Under the belly plate of a small underwater robot, a skid on the port side shields a foam float from the river bed and carries accessories. Measure x forward from midway between the fore and aft legs, y to port from the plate's centreline, z up from its underside.

- Fixing: M5 nuts in the plate at x = −105, 0 and 105, y = 103.
- Float: runs from x = −150 to 46, out to y = 92 and down to z = −76.
- Legs of 16 mm diameter stand at x = ±163, y = 120. The ground is at z = −92 and the skid should stay off it when the robot stands.
- Accessories: a row of places for M5 screws at a pitch of 25 mm, over at least 180 mm. Two weights of 0.3 kg and an anode hang there permanently, on the inboard side.
- Silt, stones, fresh and salt water.
- 20 a year.

One sheet with one bend does the whole job: a flange under the plate and a wall beside the float. I take 3 mm 5052-H32, which bends well and stands up to water, cut by laser and then anodised.

The flange reaches inboard from the wall at y = 118 to y = 92, just up to the float. Its three 5.5 mm holes lie 15 mm from the wall, clear of the bend. The wall goes down to z = −78, which covers the float by 2 mm, except at its aft end, and leaves 14 mm above the ground.

The wall runs from x = −128 to 135, so it ends 20 mm short of the forward leg. Its lower edge rises toward both ends, and the corners are rounded with 25 mm so that it rides over stones. Nine 5.5 mm holes at z = −30 form the accessory row, 200 mm long. A slot of 116 × 13 mm lies below them.

The part in CadQuery (millimetres):

```python
"""Port skid."""

import cadquery as cq

CLEAR = {2: 2.4, 3: 3.4, 4: 4.5, 5: 5.5, 6: 6.6, 8: 8.5, 10: 10.2}
DECK_X = 172
PLATE_T = 3
BELLY_Y = 131
SKID_Y, SKID_FLANGE = 118, 26
SKID_SIDE = [(-128, 1), (-128, -45), (-106, -78), (45, -78), (135, -38), (135, 1)]
SKID_SLOT, SKID_SLOT_AT = (116, 13), (-42, -49)
RAIL_PITCH, RAIL_HOLES, RAIL_Z = 25, 9, -30  # payload rail: M5 at a pitch of 25

SKID_BOLTS = [(x, SKID_Y - 15) for x in (-105, 0, 105)]
RAIL = [(k - (RAIL_HOLES - 1) / 2) * RAIL_PITCH for k in range(RAIL_HOLES)]


def bent_sheet():
    """Angle of sheet along x, bent at one thickness of inner radius."""
    return (
        cq.Workplane("YZ")
        .moveTo(SKID_Y, -90)
        .lineTo(SKID_Y, -2 * PLATE_T)
        .tangentArcPoint((-PLATE_T, PLATE_T))
        .lineTo(SKID_Y - SKID_FLANGE, -PLATE_T)
        .lineTo(SKID_Y - SKID_FLANGE, 0)
        .lineTo(SKID_Y - PLATE_T, 0)
        .tangentArcPoint((2 * PLATE_T, -2 * PLATE_T))
        .lineTo(SKID_Y + PLATE_T, -90)
        .close()
        .extrude(DECK_X, both=True)
    )


def make_port_skid():
    side = cq.Workplane("XZ").polyline(SKID_SIDE).close().extrude(BELLY_Y, both=True)
    return (
        bent_sheet()
        .intersect(side)
        # the four lower corners of the side
        .edges("|Y")
        .sort(lambda e: e.Center().z)[:4]
        .fillet(25)
        .copyWorkplane(cq.Workplane("XY"))
        .pushPoints(SKID_BOLTS)
        .hole(CLEAR[5])
        .copyWorkplane(cq.Workplane("XZ"))
        .pushPoints([(x, RAIL_Z) for x in RAIL])
        .hole(CLEAR[5])
        .copyWorkplane(cq.Workplane("XZ"))
        .pushPoints([SKID_SLOT_AT])
        .slot2D(*SKID_SLOT)
        .cutBlind(-BELLY_Y)
    )


result = make_port_skid()
```
